- Connects a cabinet's ventilated tub to the site's exhaust duct, 152 mm in outside diameter. The duct is joined by a flexible sleeve, clamped round the outside.
- The tub's rear wall is stainless sheet, 1.5 thick, with a 152 mm round opening. Its outer face lies 38 mm in front of the cabinet's rear face, which the connection should reach but not pass.
- Frame rails run across 106 above and 110 below the opening's centre, and the sleeve and its clamp must fit between them.
- Air flow is estimated at up to 476 m³/h, at slight suction. It may carry vapour of isopropanol or dilute ammonia.
- Loads are the clamp's squeeze and the weight of a short length of duct.
- 25 a year.

This is a plain spigot, so I saw it from 316L tube, 152 outside with a 1.5 mm wall, and weld it into the wall's opening. The outside equals the site duct's, which lets one straight sleeve cover both. In an opening of 152 mm, though, the tube has no play, and one that runs slightly over size won't enter. I therefore ask the designer of the tub's wall to enlarge the opening to 0.3 mm over the tube's measured diameter: 152.3 mm for a tube of exactly 152. The tube is measured before the wall is cut.

The length is 39.5 mm: 1.5 through the wall and 38 beyond it. The inner end is then flush with the wall and the outer end with the cabinet's rear face. All 38 mm outside is free for the sleeve and its clamp. Around it, 106 − 76 = 30 mm remains to the upper rail and 34 to the lower.

The wall matches the sheet that it is welded to, so both edges melt alike. The bore is 149 mm, and the air passes at 0.132 m³/s / 0.0174 m² = 7.6 m/s. No bead or flange is needed at this suction.

The part in OpenSCAD (millimetres):

```openscad
// Exhaust collar.

$fn = 256;

SHEET = 1.5;
TUBE = 38;
COLLAR_D = 152;
eps = 0.01;

module tube(outside, inside, length, start = 0) {
    translate([0, 0, start])
        difference() {
            cylinder(d = outside, h = length);
            translate([0, 0, -eps])
                cylinder(d = inside, h = length + 2 * eps);
        }
}

tube(COLLAR_D, COLLAR_D - 2 * SHEET, TUBE + SHEET);
```
